This part holds a fan, filter and grille in a cabinet wall. Datum: the fan's axis and the flange's back face; plus is inward, mm.

- **Wall:** cut-out 92 +0.8 square, sheet 1.5 to 2. A 1 mm foam gasket between wants 30% squeeze, 26 N; its four tabs, 14.1 wide and 29.5 sideways, reach in to 39.8 up or down and shut the flange under the wall clips. Fitted from outside without tools. A thicker wall, its cut-out's corners chamfered, takes four countersunk screws on a 92 square instead.
- **Fan:** 80 +0.5 square, 490 g, rotor 2 behind its front face. Four 4 mm thread-forming screws on a 71.5 square reach 10.4 past that face.
- **Grille:** rim 102.4 square inside, landing at -1.8; skirt 88.1 square, corners cropped 5. Its back, at +1.0, has reliefs: 8.7 across and to +0.5 over the fan's screws, and to -0.1 over the wall clips. Four hooks, 5 wide, have crests 44.0 sideways and 28.5 up or down, at +9.1; they can bend 0.45.
- **Mat:** 88.5 square, 8 thick, corners cropped 28.5, pressed from +1.0.

Soaked-in water must leave at the bottom front, between two grille ribs, 12 over all, that reach -1.1. Keep fingers off the rotor. UL 94 V-0, up to 55 °C. Yearly: 20,000.

Clips, barbs, bosses and grid in one piece call for injection moulding at 20,000 a year. PC-ABS comes in V-0 grades, whose rating must hold at the thinnest walls, and can flex in clips.

- **Body:** 91.5 mm square to enter the cut-out, with 1.5 mm walls and a 2 mm floor.
- **Wall clips:** four, 11.5 mm wide, on 0.9 mm legs, 96 mm over the crests. Eight teeth in 0.35 mm steps suit the sheet range and hold the gasket squeezed. Windows through the flange let the mould reach them, and the gasket's tabs shut these windows.
- **Mat seat:** at +8.3, so 7.3 mm remains for the 8 mm mat. It stands 2 mm off the floor, so air spreads behind the mat.
- **Grid:** rings with gaps under 4 mm stop fingers.
- **Bosses:** 8.3 mm across with blind pilots 10.9 mm deep, which clear the screw tips by 0.5 mm and let no water through.
- **Barbs:** 0.5 mm high, with 45° backs so that the grille can be prised off.
- **Gutter:** 0.9 mm deep in the flange's front, at the bottom.

The part in FreeCAD (millimetres):

```python
"""Tray.

X is across, Y up and Z inward along the fan's axis. Z counts from the grille's face, so the brief's datum, the flange's back face, lies at Z = 4.5.
"""

import FreeCAD as App
import Part
from FreeCAD import Vector
from math import copysign, cos, radians, sin, sqrt, tan

DRAFT, PLAY, ROOT_R = 1, 0.2, 0.5
BEZEL, BEZEL_DEPTH, BEZEL_R = 105, 4.5, 3
RIM_WALL = 1.3
OPENING = 85
DRAIN, DRAIN_DEPTH = 10, 0.9
CATCH_Y = 28.5
BARB = 0.5
BARB_LAND = 0.3
BARB_RAMP = 2
BARB_WIDTH = 5
BARB_Z = 13.6
BODY, BODY_CORNER, BODY_R, BODY_EDGE = 91.5, 6, 3, 1.5
TRAY_BACK, WALL, FLOOR, FLANGE_WALL = 16.8, 1.5, 2, 1.8
FLANGE = BEZEL - 2 * (RIM_WALL + PLAY)
FLANGE_Z, FLOOR_Z = BEZEL_DEPTH - FLANGE_WALL, TRAY_BACK - FLOOR
POCKET, POCKET_CORNER, LEAD_IN = BODY - 2 * WALL, 5, 0.8
BARB_WALL = POCKET / 2 - (BARB_Z - FLANGE_Z) * tan(radians(DRAFT))
FIX_PITCH, FIX_HOLE, FIX_SINK, FIX_SKIN = 92, 3, 0.9, 0.5  # countersink and skin
INLET, GRID_RINGS, SPOKES, SPOKE_WIDTH = 76, range(17, 68, 10), 8, 1.6
RIB, WEB, PLENUM, SEAT_INSET, FENCE_Z = 1, 1.3, 2, 1.5, 8
MAT_SEAT = FLOOR_Z - PLENUM
BOSS, BOSS_Z, PILOT, PILOT_Z = 8.3, 5.1, 3.3, 5.9
CLIP_X, CLIP_WIDTH, CLIP_GAP, CLIP_WALL = 29.5, 11.5, 1, 0.9
CLIP_ROOT, CLIP_KNEE, CLIP_REACH, CLIP_TIP, CLIP_TIP_Z, CLIP_HEEL_Z = 40, 45.5, 48, 46, 6.2, 12
TEETH, TOOTH_RUN, TOOTH_RISE, TOOTH_SLOPE = 8, 0.2, 0.35, 0.1  # bent in the cut-out they step by about 0.25, and keep the gasket squeezed by about 30%
WINDOW = CLIP_WIDTH + 2 * CLIP_GAP + PLAY
FAN_SEAT = 80.6  # takes a standard 80 mm fan frame, to +0.5
LOCATOR_WIDTH, LOCATOR_LENGTH, LOCATOR_HEIGHT, LOCATOR_EDGE = 5, 10, 1, 0.3  # the short arm stops at the clip's window
MAT = 88.5
MAT_CORNER = 28.5
FAN_PITCH = 71.5

ORIGIN, X_AXIS, Z_AXIS = Vector(0, 0, 0), Vector(1, 0, 0), Vector(0, 0, 1)


def outline(corners):
    """A closed wire through corners, each given as a point and the radius that rounds it."""
    bends = []
    for k, (point, radius) in enumerate(corners):
        if not radius:
            bends.append([point])
            continue
        back = (corners[k - 1][0] - point).normalize()
        ahead = (corners[(k + 1) % len(corners)][0] - point).normalize()
        half = back.getAngle(ahead) / 2
        middle = point + (back + ahead).normalize() * (radius / sin(half) - radius)
        bends.append([point + back * (radius / tan(half)), middle, point + ahead * (radius / tan(half))])
    edges = []
    for k, bend in enumerate(bends):
        edges.append(Part.LineSegment(bends[k - 1][-1], bend[0]).toShape())
        if len(bend) == 3:
            edges.append(Part.Arc(*bend).toShape())
    return Part.Wire(edges)


def octagon(side, corner, radius, z):
    """A square with its corners cut off."""
    a, b = side / 2, side / 2 - corner
    points = [(a, -b), (a, b), (b, a), (-b, a), (-a, b), (-a, -b), (-b, -a), (b, -a)]
    return outline([(Vector(x, y, z), radius) for x, y in points])


def drafted_box(length, width, z, height, angle=DRAFT):
    """A box round the z axis that starts at z and narrows along its height; a negative height goes down."""
    rise = abs(height)
    inset = rise * tan(radians(angle))
    x, y = length / 2, width / 2
    box = Part.makeWedge(-x, 0, -y, inset - y, inset - x, x, rise, y, y - inset, x - inset)
    return box.rotated(ORIGIN, X_AXIS, copysign(90, height)).translated(Vector(0, 0, z))


def drafted_octagon(side, corner, z, height, angle=DRAFT):
    """A drafted box with its corners cut off by another one."""
    across = sqrt(2) * (side - corner)
    diamond = drafted_box(across, across, z, height, angle).rotated(ORIGIN, Z_AXIS, 45)
    return drafted_box(side, side, z, height, angle).common(diamond)


def drafted_disc(radius, z, height, angle=DRAFT):
    """A round counterpart of the drafted box."""
    rise = abs(height)
    return Part.makeCone(radius, radius - rise * tan(radians(angle)), rise, Vector(0, 0, z), Vector(0, 0, copysign(1, height)))


def turned(shapes):
    """The shapes, and the same again half a turn round the z axis."""
    return shapes + [shape.rotated(ORIGIN, Z_AXIS, 180) for shape in shapes]


def grid(shape, pitch):
    """Four copies on the corners of a square."""
    return [shape.translated(Vector(x, y, 0)) for x in (-pitch / 2, pitch / 2) for y in (-pitch / 2, pitch / 2)]


def bays(wall):
    """Four rooms that reach from the tray's wall in to the clips' roots, with a wall of their own."""
    room = drafted_box(WINDOW + 2 * wall, CLIP_KNEE - CLIP_ROOT + wall, FLOOR_Z, BEZEL_DEPTH - FLOOR_Z)
    y = (CLIP_KNEE + CLIP_ROOT - wall) / 2
    return turned([room.translated(Vector(x, y, 0)) for x in (-CLIP_X, CLIP_X)])


def mat_outline(inset=0):
    """Side and corner of the mat's octagon, or of one that lies evenly inside it."""
    return MAT - 2 * inset, MAT_CORNER - (2 - sqrt(2)) * inset


def pocket():
    """The tray's room for skirt and mat."""
    room = drafted_octagon(POCKET, POCKET_CORNER, FLANGE_Z, FLOOR_Z - FLANGE_Z)
    return room.makeFillet(ROOT_R, [e for e in room.Edges if e.CenterOfMass.z > FLOOR_Z - 0.01])


def gutter():
    """Leads water from the mat's foot down the flange's front, outside the gasket; a screwdriver bears on its floor to lift the grille."""
    width, length = DRAIN + 2 * (RIB + 2 * PLAY), FLANGE - OPENING
    return Part.makeBox(width, length, 2 * DRAIN_DEPTH, Vector(-width / 2, -FLANGE / 2 - length / 2, FLANGE_Z - DRAIN_DEPTH))


def clip_windows():
    """The rooms round the four clips; they run out through the flange, for the mould."""
    window = drafted_box(WINDOW, CLIP_REACH + PLAY - CLIP_ROOT, FLANGE_Z, TRAY_BACK - FLANGE_Z)
    y = (CLIP_ROOT + CLIP_REACH + PLAY) / 2
    return turned([window.translated(Vector(x, y, 0)) for x in (-CLIP_X, CLIP_X)])


def clip():
    """A wall clip: a spring leg in the floor, a lead-in ramp, and a serrated wedge that ratchets out behind the cabinet's sheet.

    The lower pair carries the unit's weight and centres it in a wide cut-out. A tooth's load points at the leg, so it holds when the spring has relaxed.
    """
    teeth = []
    for k in range(TEETH):
        y, z = CLIP_REACH - (TEETH - k) * TOOTH_RUN, CLIP_TIP_Z + k * TOOTH_RISE
        teeth += [(y, z, 0), (y + TOOTH_RUN, z + TOOTH_SLOPE, 0)]
    crest, knee = CLIP_TIP_Z + TEETH * TOOTH_RISE, FLOOR_Z + CLIP_WALL
    ramp = (CLIP_REACH - CLIP_KNEE) / (knee - crest)
    under_ramp = [(CLIP_KNEE + (knee - z) * ramp - CLIP_WALL * sqrt(1 + ramp**2), z) for z in (FLOOR_Z, CLIP_HEEL_Z)]
    inner, outer = CLIP_ROOT - PLAY / 2, CLIP_ROOT + PLAY / 2
    low, high = FLOOR_Z - 1.5 * ROOT_R, knee + 1.5 * ROOT_R
    side = [
        (inner, low, 0),
        (outer, low, 0),
        (outer, FLOOR_Z, ROOT_R),
        (*under_ramp[0], 2 * ROOT_R),
        (*under_ramp[1], 0),
        (CLIP_TIP, CLIP_TIP_Z, 0),
        *teeth,
        (CLIP_REACH, crest, 0),
        (CLIP_KNEE, knee, 2 * ROOT_R + CLIP_WALL),
        (outer, knee, ROOT_R),
        (outer, high, 0),
        (inner, high, 0),
    ]
    profile = Part.Face(outline([(Vector(-CLIP_WIDTH, y, z), radius) for y, z, radius in side]))
    tongue = profile.extrude(Vector(2 * CLIP_WIDTH, 0, 0))
    return tongue.common(drafted_box(CLIP_WIDTH, 3 * CLIP_REACH, CLIP_TIP_Z, TRAY_BACK - CLIP_TIP_Z))


# body and flange, and the pocket with a lead-in for the grille
slope = tan(radians(DRAFT))
edge_z = TRAY_BACK - BODY_EDGE * cos(radians(DRAFT))
sections = []
for z, inset in (
    (BEZEL_DEPTH, 0),
    (edge_z, (edge_z - BEZEL_DEPTH) * slope),
    (TRAY_BACK, (TRAY_BACK - BEZEL_DEPTH) * slope + BODY_EDGE),
):
    sections.append(octagon(BODY - 2 * inset, BODY_CORNER - (2 - sqrt(2)) * inset, BODY_R - inset, z))
body = Part.makeLoft(sections, True, True)
sections = []
for z, inset in ((FLANGE_Z, 0), (BEZEL_DEPTH, FLANGE_WALL * slope)):
    a = FLANGE / 2 - inset
    sections.append(outline([(Vector(x, y, z), BEZEL_R - RIM_WALL - inset) for x, y in ((a, -a), (a, a), (-a, a), (-a, -a))]))
flange = Part.makeLoft(sections, True, True)
tray = body.fuse(flange).removeSplitter().cut(pocket())
rim = [
    e for e in tray.Edges
    if e.CenterOfMass.z < FLANGE_Z + 0.01 and max(abs(e.CenterOfMass.x), abs(e.CenterOfMass.y)) < POCKET / 2 + 0.1
]
tray = tray.makeChamfer(LEAD_IN, rim)
tray = tray.cut(gutter())

# barbs for the grille: a gentle lead-in, and a back at 45 degrees that lets go when it is prised
points = [
    (BARB_WALL + PLAY, BARB_Z - BARB - BARB_LAND - BARB_RAMP),
    (BARB_WALL + PLAY, BARB_Z + PLAY),
    (BARB_WALL - BARB, BARB_Z - BARB),
    (BARB_WALL - BARB, BARB_Z - BARB - BARB_LAND),
]
profile = Part.Face(outline([(Vector(x, -BARB_WIDTH / 2, z), 0) for x, z in points]))
barb = profile.extrude(Vector(0, BARB_WIDTH, 0))
tray = tray.fuse(turned([barb.translated(Vector(0, y, 0)) for y in (-CATCH_Y, CATCH_Y)])).removeSplitter()

# the mat lies on a closed seat, between four fences that keep it clear of bosses and catches
seat = drafted_octagon(*mat_outline(SEAT_INSET), FLOOR_Z, -PLENUM)
seat = seat.cut(drafted_octagon(*mat_outline(SEAT_INSET + WEB), FLOOR_Z, -PLENUM, -DRAFT))
fence_x = (MAT - MAT_CORNER) / sqrt(2) + WEB / 2
fence_length = sqrt(2) * (POCKET + WALL) - 2 * fence_x  # ends within the tray's wall
fence = drafted_box(WEB, fence_length, FLOOR_Z, FENCE_Z - FLOOR_Z).translated(Vector(fence_x, 0, 0))
fences = [fence.rotated(ORIGIN, Z_AXIS, angle) for angle in (45, 135, 225, 315)]
tray = tray.fuse([seat] + fences).removeSplitter()

# air inlet: spokes hold the mat off the floor, and rings with gaps under 4 keep fingers from the blades
tray = tray.cut(drafted_disc(INLET / 2, FLOOR_Z, FLOOR))
grille = []
for ring in GRID_RINGS:
    disc = drafted_disc((ring + WEB) / 2, TRAY_BACK, -FLOOR)
    grille.append(disc.cut(drafted_disc((ring - WEB) / 2, TRAY_BACK, -FLOOR, -DRAFT)))
side, corner = mat_outline(SEAT_INSET + WEB / 2)
for k in range(SPOKES // 2):
    length = sqrt(2) * (side - corner) if k % 2 else side
    spoke = drafted_box(length, SPOKE_WIDTH, TRAY_BACK, MAT_SEAT - TRAY_BACK)
    grille.append(spoke.rotated(ORIGIN, Z_AXIS, k * 360 / SPOKES))
tray = tray.fuse(grille).removeSplitter()

# screw bosses
tray = tray.fuse(grid(drafted_disc(BOSS / 2, FLOOR_Z, BOSS_Z - FLOOR_Z), FAN_PITCH)).removeSplitter()
roots = [
    e for e in tray.Edges
    if isinstance(e.Curve, Part.Circle) and abs(e.Curve.Radius - BOSS / 2) < 0.001 and abs(e.CenterOfMass.z - FLOOR_Z) < 0.001
]
tray = tray.makeFillet(ROOT_R, roots)

# wall clips, each in a bay
tray = tray.fuse(bays(WEB)).removeSplitter()
tray = tray.cut(clip_windows())
tongue = clip()
tray = tray.fuse(turned([tongue.translated(Vector(x, 0, 0)) for x in (-CLIP_X, CLIP_X)])).removeSplitter()

# two corner ribs locate the fan
corner = FAN_SEAT / 2 + RIB
locator = Part.makeBox(LOCATOR_WIDTH, LOCATOR_LENGTH, LOCATOR_HEIGHT, Vector(corner - LOCATOR_WIDTH, -corner, TRAY_BACK))
locator = locator.cut(Part.makeBox(FAN_SEAT, FAN_SEAT, LOCATOR_HEIGHT, Vector(-FAN_SEAT / 2, -FAN_SEAT / 2, TRAY_BACK)))
top = [e for e in locator.Edges if e.CenterOfMass.z > TRAY_BACK + LOCATOR_HEIGHT - 0.01]
locator = locator.makeChamfer(LOCATOR_EDGE, top)
tray = tray.fuse(turned([locator])).removeSplitter()

# blind pilot holes for the fan's screws
tray = tray.cut(grid(drafted_disc(PILOT / 2, TRAY_BACK, PILOT_Z - TRAY_BACK, DRAFT / 2), FAN_PITCH))

# holes for countersunk screws in a thick wall, whose cut-out has chamfered corners; a skin shuts them until then
hole_depth = FLANGE_WALL - FIX_SINK - FIX_SKIN
hole = Part.makeCylinder(FIX_HOLE / 2, hole_depth, Vector(0, 0, BEZEL_DEPTH - hole_depth))
sink = Part.makeCone(FIX_HOLE / 2 + FIX_SINK, FIX_HOLE / 2, FIX_SINK, Vector(0, 0, FLANGE_Z))
tray = tray.cut(grid(hole, FIX_PITCH) + grid(sink, FIX_PITCH))

result = tray
Part.show(result)
```
